This is the lower half of a sealed box that signals a valve's position. The datum is the shaft's axis at the underside; z is up.

- Mounting: four M6 screws from below, on a 50 mm circle at 45°.
- Shaft bush: 12 mm outside, from z 1 to 21. A clip turns just above z 22.3.
- Lid: joint at z 27. Its outline is a 45 mm radius head and a tail to x -65, 80 mm wide. A 1.5 mm seal runs 2.75 mm inside it, but turns the tail's two corners on a 15.25 mm radius, to pass inside the screws. M5 screws at (-62, ±36) and (37, ±36).
- M3 screws at z 20: switches (21.9, 1.0) and (15.1, -22.5), terminal strip (-32, ±24.5), cable clip (-8.5, -17.5).
- Earth screw: M4 at (0, 27), z 23.
- Cable entries: M20 x 1.5 on both sides at x -46.5, z 14.5, outer faces at y ±42.
- IP65, 220 V inside; 3,000 a year.

Posts, bosses and a shaped wall in one earthed shell suit die casting, in A380. Slides form the entries; the joint and the earth post are machined and left unpainted for contact.

The rim is 5.5 mm wide at the joint, so the lid's seal has metal on both sides. The four lid screws stand in bosses outside the seal.

Under the head the floor is 3 mm thick at z 14. Below it a hollow 47 mm square pedestal reaches down to the mounting face, with bosses for the M6 threads and the shaft, so there is no thick block to shrink.

The shaft's boss rises to z 22.3 and supports the whole 20 mm bush. Five posts bring the small parts to one height, so all their screws go in from above.

At the entries the M20 thread needs more depth than the floor allows. The underside therefore drops to z 1.2 there, and the room inside becomes a trough for the cables.

CAD program (CadQuery, mm):

```python
"""Box base."""

from math import atan2, cos, degrees, hypot, radians, sin, sqrt, tan
import cadquery as cq

G14, G18 = 13.16, 9.73  # pipe threads G1/4 and G1/8
PITCH = {3: 0.5, 4: 0.7, 5: 0.8, 6: 1, 8: 1.25, 12: 0.75, 20: 1.5, G14: 1.337, G18: 0.907}
CORE = {d: round((d - p) * 20) / 20 for d, p in PITCH.items()}  # tap drills
DRAFT = 1.5


def corners(x, y):
    return [(x, y), (-x, y), (-x, -y), (x, -y)]


F05 = corners(25 * cos(radians(45)), 25 * sin(radians(45)))  # ISO 5211 F05
BOX_R, BOX_END, BOX_HALF, BOX_WALL, RIM_W, RIM_H, SEAM = 45, -65, 40, 3, 5.5, 8, 27
FLOOR = 14
PEDESTAL = 47
BOX_SCREWS, BOX_BOSS_D, BOX_BOSS_DOWN = [(-62, 36), (-62, -36), (37, 36), (37, -36)], 12, (18, 18, 13, 13)
ENTRY_X, ENTRY_Z, ENTRY_Y, ENTRY_BOSS = -46.5, 14.5, 42, 26  # M20 x 1.5
ENTRIES = [cq.Plane((ENTRY_X, s * ENTRY_Y, ENTRY_Z), (1, 0, 0), (0, s, 0)) for s in (-1, 1)]
BOX_UNDER = cq.Plane((0, 0, 0), (1, 0, 0), (0, 0, -1))
SHAFT_BUSH = 12
SHAFT_BOSS = 18
POST_TOP, POST_THREAD, F05_THREAD, BOX_THREAD, ENTRY_THREAD = 20, 5.2, 9, 20, 12
SWITCH = (16, 28, 10.3)
SWITCH_SCREWS = [(15.85, 11.1), (26.15, -11.1)]
STRIP_X = -32
STRIP_SCREWS, EARTH = [(STRIP_X, s * 24.5) for s in (1, -1)], (0, 27)
EARTH_POST, EARTH_TOP, EARTH_THREAD = 9, 23, 8
TRIP_T = 3.5
SPLINE = (0.3, 44)
TOOTH = 360 / SPLINE[1]
SWITCH_TURN, SWITCH_Y = -5 * TOOTH, 4  # so turned, the switches leave room for their leads' bends and for a driver at the cable clip
SWITCH_AT = cq.Location(cq.Vector(0, 0, 0), cq.Vector(0, 0, 1), SWITCH_TURN) * cq.Location(cq.Vector(0, SWITCH_Y, 0))
SWITCH_POSTS = [(SWITCH_AT * cq.Location(cq.Vector(x, y, 0))).toTuple()[0][:2] for x, y in SWITCH_SCREWS]
TRIP_Z = [POST_TOP + SWITCH[2] * (k + 0.5) - TRIP_T / 2 for k in (0, 1)]
CLIP_GROOVES = [(8, z, 1.05) for z in (-1.45, TRIP_Z[0] - 1.05, TRIP_Z[1] + TRIP_T, -9.5)]  # in the shaft; its boss ends just below the second
P_CLIP_POST = (-8.5, -17.5)
BOX_POSTS = [*SWITCH_POSTS, *STRIP_SCREWS, P_CLIP_POST]


def level(z):
    return cq.Plane.XY(origin=(0, 0, z))


def holes(plane, places, d, depth):
    return cq.Workplane(plane).pushPoints(places).circle(d / 2).extrude(-depth)


def drill_depth(d, thread):
    return round(thread + 1.5 * PITCH[d] + 0.05, 1)


def tapped(plane, places, d, thread):
    return holes(plane, places, d, thread).union(holes(plane, places, CORE[d], drill_depth(d, thread)))


def bosses(places, d, root, tip, draft=DRAFT):
    """Drafted round bosses along z, d across at the tip."""
    height = abs(tip - root)
    cone = cq.Solid.makeCone(
        d / 2 + height * tan(radians(draft)), d / 2, height, cq.Vector(0, 0, root), cq.Vector(0, 0, tip - root)
    )
    return cq.Workplane("XY").pushPoints(places).eachpoint(lambda loc: cone.moved(loc))


def revolved(points):
    """Revolves (radius, height) points; a third number rounds that corner."""
    return cq.Workplane("XZ").placeSketch(outline(points)).revolve(360, (0, 0, 0), (0, 1, 0))


def outline(points):
    sketch = cq.Sketch().polygon([p[:2] for p in [*points, points[0]]])
    for x, y, r in (p for p in points if len(p) == 3):
        sketch = sketch.reset().vertices(cq.selectors.NearestToPointSelector((x, y, 0))).fillet(r)
    return sketch.reset()


def box_plan(z, inset, corner=18):
    """The round head and the square tail, so far inside the outer wall."""
    end, half, head = BOX_END + inset, BOX_HALF - inset, BOX_R - inset
    r, neck = corner - inset, 6 + inset
    neck_x, neck_y = -sqrt((head + neck) ** 2 - (half + neck) ** 2), half + neck
    x, y = neck_x * head / (head + neck), neck_y * head / (head + neck)
    return (
        cq.Workplane(level(z))
        .moveTo(end, r - half)
        .lineTo(end, half - r)
        .tangentArcPoint((end + r, half), relative=False)
        .lineTo(neck_x, half)
        .tangentArcPoint((x, y), relative=False)
        .threePointArc((head, 0), (x, -y))
        .tangentArcPoint((neck_x, -half), relative=False)
        .lineTo(end + r, -half)
        .tangentArcPoint((end, r - half), relative=False)
        .close()
        .val()
    )


def on_seam(inset, corner, end, draft):
    """The box plan, drafted from the seam down to the end."""
    shrink = (SEAM - end) * tan(radians(draft))
    plans = [box_plan(SEAM, inset, corner), box_plan(end, inset + shrink, corner)]
    return cq.Workplane(obj=cq.Solid.makeLoft(plans, True))


def drafted_square(size, corner, root, tip, draft):
    """A rounded square block along z, size across at the root."""
    shrink = abs(tip - root) * tan(radians(draft))
    wide = cq.Sketch().rect(size, size).vertices().fillet(corner).reset()
    narrow = cq.Sketch().rect(size - 2 * shrink, size - 2 * shrink).vertices().fillet(corner - shrink).reset()
    return (
        cq.Workplane("XY")
        .placeSketch(wide.moved(cq.Location(cq.Vector(0, 0, root))), narrow.moved(cq.Location(cq.Vector(0, 0, tip))))
        .loft()
    )


def corner_ear(x, y, height, draft=2):
    width, span, angle = BOX_BOSS_D - 3, 0.3 * hypot(x, y), degrees(atan2(y, x))
    tip = width - 2 * abs(height) * tan(radians(draft))
    return (
        cq.Workplane("XY", origin=(0.85 * x, 0.85 * y, SEAM))
        .slot2D(span + width, width, angle)
        .workplane(offset=height)
        .slot2D(span + tip, tip, angle)
        .loft()
    )


def base_room():
    r, low = BOX_R - RIM_W, SEAM - RIM_H
    room = revolved([(0, SEAM), (r + 1, SEAM), (r + 1, low + 2.5), (r - 5, FLOOR), (0, FLOOR)])
    room = room.union(
        cq.Workplane("XY", origin=(BOX_END / 2 - 12, 0, FLOOR))
        .box(-BOX_END, 2 * BOX_R, SEAM, centered=(True, True, False))
    )
    room = room.union(
        cq.Workplane("XZ", origin=(ENTRY_X, 0, ENTRY_Z)).circle(ENTRY_BOSS / 2 - 2.5).extrude(BOX_R, both=True)
    )
    return on_seam(RIM_W, 18, BOX_WALL, 2).intersect(room)


def base_casting():
    low, under = SEAM - RIM_H, FLOOR - BOX_WALL
    head = revolved([(0, SEAM), (BOX_R + 1, SEAM), (BOX_R + 1, low + 1), (BOX_R - 8, under, 4), (0, under)])
    tail = (
        cq.Workplane("XZ")
        .placeSketch(outline([(BOX_END - 1, SEAM), (BOX_END - 1, 1.2, 15), (ENTRY_X + 14, 1.2, 9), (ENTRY_X + 15, under), (-10, under), (-10, SEAM)]))
        .extrude(BOX_R, both=True)
    )
    body = on_seam(0, 4, 1, DRAFT).intersect(head.union(tail))
    entries = (  # the cable entries
        cq.Workplane("XZ")
        .placeSketch(outline([(ENTRY_X + s * (ENTRY_BOSS / 2 + w), z, *edge) for s, w, z, *edge in ((-1, 0.7, SEAM), (-1, 0, 1.5, 13), (1, 0, 1.5, 13), (1, 0.7, SEAM))]))
        .extrude(ENTRY_Y, both=True)
    )
    body = body.union(entries)
    for x, y in BOX_SCREWS[2:]:
        body = body.union(corner_ear(x, y, -RIM_H))
    for place, down in zip(BOX_SCREWS, BOX_BOSS_DOWN):
        body = body.union(bosses([place], BOX_BOSS_D - 1, SEAM, SEAM - down))
    return (
        body.union(drafted_square(PEDESTAL, 6, under, 0, DRAFT))
        .cut(drafted_square(PEDESTAL - 2 * BOX_WALL, 3, 0, under, 3))
        .union(bosses(F05, 10.5, under, 0, 3))
        .union(bosses([(0, 0)], SHAFT_BOSS, under, 0, 3))
        .cut(base_room())
        .union(bosses([(0, 0)], SHAFT_BOSS, FLOOR, CLIP_GROOVES[1][1] - 0.05, 3))
        .union(bosses(BOX_POSTS, 6.5, FLOOR, POST_TOP, 4))
        .union(bosses([EARTH], EARTH_POST, FLOOR, EARTH_TOP, 3))
    )


part = (
    base_casting()
    .cut(holes(level(SEAM), [(0, 0)], SHAFT_BUSH, SEAM))
    .cut(tapped(BOX_UNDER, F05, 6, F05_THREAD))
    .cut(tapped(level(SEAM), BOX_SCREWS, 5, BOX_THREAD))
    .cut(tapped(level(POST_TOP), BOX_POSTS, 3, POST_THREAD))
    .cut(tapped(level(EARTH_TOP), [EARTH], 4, EARTH_THREAD))
)
for entry in ENTRIES:
    part = part.cut(holes(entry, [(0, 0)], 20, ENTRY_THREAD + 3))

result = part
```
